Needed: 1,200 a year of the small gear on a servo's shaft, driving the first stage of a robot joint.

- Datum: the servo's flange face, heights along the shaft.
- Shaft: 19 mm, ending at 35 mm, with a 6 mm key from 11 to 34 mm.
- Mating wheel: 74 teeth, module 1.5, 20° pressure angle, 75 mm from the shaft. Its teeth stand between 21 and 35 mm.
- The gear goes in and out with the servo through a 46 mm hole.
- Torque: 7.4 N m at most, in both directions, at up to 3,400 rpm. It runs in grease.
- It must not creep along the shaft, and fitters must be able to take it off.

A centre distance of 75 mm and a 74-tooth wheel leave 26 teeth. The tips measure 42 mm and pass the 46 mm hole.

The teeth run from 20 to 35 mm, 1 mm past the wheel on the servo's side. At 7.4 N m the tooth force is 7.4 / 0.0195 = 380 N, which bends the teeth with only about 50 MPa. The flanks decide the material: they reverse all day at servo speed, so I hob 16MnCr5, case-harden it, and grind the bore afterwards.

A 9 mm hub towards the servo takes an M5 set screw, a quarter turn from the keyway, which stops the gear creeping. The hub is 32 mm across, under the 35.25 mm tooth root, so the hob runs out over it freely. The keyway is 2.8 mm deep and leaves about 5 mm of metal below the teeth.

The part in build123d (millimetres):

```python
"""Large pinion."""

import math
from collections import namedtuple
from build123d import *

STOCK = 3
LEAD = 0.5
PITCH = {3: 0.5, 4: 0.7, 5: 0.8, 6: 1, 8: 1.25, 10: 1.5, 12: 1.75, 16: 1.5, 18: 1}  # the last two are fine threads
Servo = namedtuple("Servo", "watts torque frame length flange pilot circle screw shaft reach key grams plug")
SERVO_750 = Servo(750, 2.39, 80, 148, 8, 70, 90, 5, 19, 35, 6, 3100, (13.8, 9.6, 9))
Cycloid = namedtuple("Cycloid", "torque d circle body output out_circle out_screw shaft in_circle in_screw tube seal module wheel pinion face motor grams")
LARGE = Cycloid(465, 186, 168, 150, 130, 100, 10, 66, 55, 5, 40, 52, 1.5, 74, 26, 14, 58, 9100)
WAYS = {"+X": Vector(1, 0, 0), "-X": Vector(-1, 0, 0), "+Y": Vector(0, 1, 0), "-Y": Vector(0, -1, 0), "+Z": Vector(0, 0, 1), "-Z": Vector(0, 0, -1)}
DRILL_POINT = math.tan(math.radians(20))
Cut = namedtuple("Cut", "name kind out level spots d depth", defaults=(0, 2 * STOCK))


def sign(out):
    return 1 if out[0] == "+" else -1


def point(out, level, spot=(0, 0)):
    k = "XYZ".index(out[1])
    return Vector(*spot[:k], level, *spot[k:])


def site(out, level, spot=(0, 0), turn=0):
    """A place on a face: z points out of it, and x lies at the angle turn among the spots."""
    return Location(Plane(point(out, level, spot), point(out, 0, polar(1, turn)), WAYS[out]))


def polar(r, angle, about=(0, 0)):
    return about[0] + r * math.cos(math.radians(angle)), about[1] + r * math.sin(math.radians(angle))


def tangents(circles):
    """The outward direction, in degrees, of the straight that leaves each circle."""
    pairs = zip(circles, circles[1:] + circles[:1])
    return [math.degrees(math.atan2(b[1] - a[1], b[0] - a[0]) - math.acos((a[2] - b[2]) / math.dist(a[:2], b[:2]))) for a, b in pairs if a != b]


def outline(circles):
    """The sketch inside a string drawn round the circles."""
    normals = tangents(circles)
    with BuildSketch() as sketch:
        if not normals:
            with Locations(circles[0][:2]):
                Circle(circles[0][2])
        else:
            with BuildLine():
                for k, (u, v, r) in enumerate(circles):
                    come, go, following = normals[k - 1], normals[k], circles[(k + 1) % len(circles)]
                    arc = (go - come) % 360 if r > 0 else -((come - go) % 360)
                    if r:
                        ThreePointArc(*(polar(r, come + arc * f, (u, v)) for f in (0, 0.5, 1)))
                    Line(polar(r, go, (u, v)), polar(following[2], go, following[:2]))
            make_face()
    return sketch.sketch


def laid(circles, axis, level):
    plane = {"X": Plane.YZ.offset(level), "Y": Plane.XZ.offset(-level), "Z": Plane.XY.offset(level)}[axis]
    return (plane * outline(circles)).face()


def slab(circles, start, end, axis="Y"):
    with BuildPart() as part:
        extrude(laid(circles, axis, start), abs(end - start), WAYS["+" + axis] * math.copysign(1, end - start))
    return part.part


def turned(profile, place=Location()):
    """A body of revolution about z through the corners (radius, z), or (radius, z, chamfer)."""
    with BuildPart() as part:
        with BuildSketch(Plane(place * Location(Plane.XZ))):
            with BuildLine():
                Polyline(*chamfered(profile), close=True)
            make_face()
        revolve(axis=Axis.Z.located(place))
    return part.part


def chamfered(profile):
    corners = []
    for k, (r, z, *size) in enumerate(profile):
        for other in (profile[k - 1], profile[(k + 1) % len(profile)]) if size else (None,):
            f = size[0] / math.dist((r, z), other[:2]) if size else 0
            corners.append((r + f * (other[0] - r), z + f * (other[1] - z)) if size else (r, z))
    return corners


def sleeve(bore, d, start, end):
    return [(bore / 2, start), (d / 2, start), (d / 2, end), (bore / 2, end)]


def tap_drill(cut):
    """Diameter and depth of the hole under a thread."""
    return round(cut.d - PITCH[cut.d] + 0.01, 1), cut.depth + 2 * PITCH[cut.d]


def cutters(cuts):
    """The metal that the features take away."""
    solids = []
    for cut in cuts:
        r, way = cut.d / 2, sign(cut.out)
        if cut.kind in ("face", "pocket"):
            solids.append(slab(cut.spots, cut.level, cut.level + way * cut.depth * (1 if cut.kind == "face" else -1), cut.out[1]))
            continue
        if cut.kind == "back":
            solids.append(turned(sleeve(cut.d, 2 * cut.d, -cut.depth, 0), site(cut.out, cut.level)))
            continue
        wall = [(r, -cut.depth), (r, 0)]
        if cut.kind == "tap":
            core, deep = tap_drill(cut)
            wall = [(core / 2, -deep), (core / 2, -cut.depth), *wall]
        if cut.kind == "ream":
            wall = [(r - 0.1, -cut.depth - 1), (r - 0.1, -cut.depth), *wall]
        if cut.kind == "bore":
            wall = [(r, -cut.depth), (r, -LEAD), (r + LEAD, 0)]
        cone = wall[0][0] * DRILL_POINT * (cut.kind in ("drill", "ream", "tap"))
        tool = turned([(0, wall[0][1] - cone), *wall, (0, 0)])
        solids += [site(cut.out, cut.level, spot) * tool for spot in cut.spots]
    return solids


def machined(blank, cuts):
    with BuildPart() as part:
        add(blank)
        for cut in cuts:
            add(cutters([cut]), mode=Mode.SUBTRACT)
    return part.part


Teeth = namedtuple("Teeth", "module count start end")
BACKLASH, PRESSURE_ANGLE, KEYWAY = 0.06, 20, {3: 1.4, 5: 2.3, 6: 2.8}  # keyways to DIN 6885


def tooth_outline(teeth):
    pitch = teeth.module * teeth.count / 2
    base, root, tip = pitch * math.cos(math.radians(PRESSURE_ANGLE)), pitch - 1.25 * teeth.module, pitch + teeth.module
    involute = lambda r: math.tan(math.acos(base / r)) - math.acos(base / r)
    half = lambda r: math.degrees((math.pi * teeth.module / 2 - BACKLASH) / (2 * pitch) + involute(pitch) - involute(max(r, base)))
    with BuildSketch() as sketch:
        with BuildLine():
            for k in range(teeth.count):
                mid, step = 360 * k / teeth.count, 360 / teeth.count
                for way in (-1, 1):
                    ThreePointArc(*(polar(r, mid + way * half(r)) for r in (root, pitch, tip)))
                Line(polar(tip, mid - half(tip)), polar(tip, mid + half(tip)))
                Line(polar(root, mid + half(root)), polar(root, mid + step - half(root)))
        make_face()
    return sketch.sketch


def tip_radius(teeth):
    return teeth.module * (teeth.count / 2 + 1)


def gear(profile, teeth, cuts, bore=0, key=0):
    with BuildPart() as part:
        add(turned(profile))
        with BuildSketch(Plane.XY.offset(teeth.start)):
            Circle(tip_radius(teeth) + 1)
            add(tooth_outline(teeth), mode=Mode.SUBTRACT)
        extrude(amount=teeth.end - teeth.start, mode=Mode.SUBTRACT)
        if key:
            Box(bore / 2 + KEYWAY[key], key, 100, align=(Align.MIN, Align.CENTER, Align.CENTER), mode=Mode.SUBTRACT)
    return machined(part.part, cuts)


def pinion_sizes(teeth, hub, bore, key):
    foot = teeth.start - 9
    profile = [(bore / 2, foot, LEAD), (hub / 2, foot, LEAD), (hub / 2, teeth.start), (tip_radius(teeth), teeth.start), (tip_radius(teeth), teeth.end), (bore / 2, teeth.end, LEAD)]
    return profile, teeth, [Cut("set screw", "tap", "+Y", hub / 2, [(0, foot + 4.5)], 5, (hub - bore) / 2 + 2)], bore, key


def motor_pinion(unit, servo):
    return pinion_sizes(Teeth(unit.module, unit.pinion, servo.reach - unit.face - 1, servo.reach), servo.shaft + 13, servo.shaft, servo.key)


result = gear(*motor_pinion(LARGE, SERVO_750))
```
